- Two of these sit side by side on a hand lever's shaft. Tipped one way they lift a locking pin; tipped the other way they open a latch.
- Datum: the centre of the 15 mm shaft.
- Hub: 25 mm square and 33 mm long, screwed to the shaft between the two rockers. It turns them with the lever.
- Locking pin: a 14 mm trunnion, 49 mm to the left, with its underside 25 mm up. It must rise about 12 mm when the lever tips 13 degrees.
- Latch: a hardened 12 mm dowel, 40 mm to the right, with its underside 17 mm up. It must rise about 7 mm at 10 degrees the other way.
- Both must settle fully when the lever is upright.
- A fixed plate lies 27 mm above, from 33 mm left to 30 mm right. The lever should stop on it at those two angles.
- Each rocker has a 9 mm wide gap to run in, and 18 mm of room below the shaft.
- About 30 N on each lock; a shove on the lever brings 24 N m.
- 240 a year.

A flat plate with two fingers does both jobs, and its top edge can serve as the stop. It is 6 mm thick, which leaves 3 mm of its gap free.

The left finger's top is 24.8 mm above the shaft and the right one's is 16.8 mm. Both stand 0.2 mm below what they lift, so neither lock hangs on the rocker when the lever is upright.

Between the fingers, the top edge ends in two corners: one 26 mm to the right and 22.8 mm up, the other 28 mm to the left and 21.2 mm up. They reach the fixed plate at 10 and 13 degrees. A 24 N m shove puts about 1100 N on them, shared by the two rockers.

A hardened dowel slides on one finger, so the plate is 450 HB wear steel, laser-cut. It is preheated and welded to the shaft's hub, and the 15 mm bore is reamed through both rockers together.

CAD program (CadQuery, mm):

```python
"""Rocker."""

import math
import cadquery as cq

LEAD_IN = 0.5                            # chamfer at the mouth of a fitted bore
LEVER = (103, 146)
LEVER_D = 15
DOWEL = 12
LIFT_PIN = (143, 169)
BRIDGE_Z = 173
TRUNNION_D = 14
TRUNNION_Z = 178
PUSH, PULL = 13, 10                      # degrees: pushed, the lever lifts the locking pin; pulled, it opens the latch
ROCKER_T = 6
ROCKER_GAP = 0.2


def outline(corners, thickness):
    """A plate through corners (u, v) or (u, v, radius)."""
    plate = cq.Workplane("XY").polyline([c[:2] for c in corners]).close().extrude(thickness)
    for corner in corners:
        if len(corner) > 2:
            u, v, radius = corner
            plate = plate.edges(cq.selectors.NearestToPointSelector((u, v, thickness / 2))).fillet(radius)
    return plate


index = TRUNNION_Z - TRUNNION_D / 2 - ROCKER_GAP - LEVER[1]
latch = LIFT_PIN[1] - DOWEL / 2 - ROCKER_GAP - LEVER[1]
shoulder = lambda u, angle: (BRIDGE_Z - LEVER[1] - u * math.sin(math.radians(angle))) / math.cos(math.radians(angle))
rocker = outline([(-58, index), (-58, 13, 3), (-13, -13, 8), (13, -13, 8), (49, 7, 3), (49, latch), (31, latch, 3), (26, shoulder(26, PULL)),
                  (-28, shoulder(28, PUSH)), (-32, 16, 3), (-41, 16, 3), (-44, index)], ROCKER_T)
rocker = (
    rocker.faces(">Z").workplane(origin=(0, 0, ROCKER_T))
    .cskHole(LEVER_D, LEVER_D + 2 * LEAD_IN, 90)
)

result = rocker
```
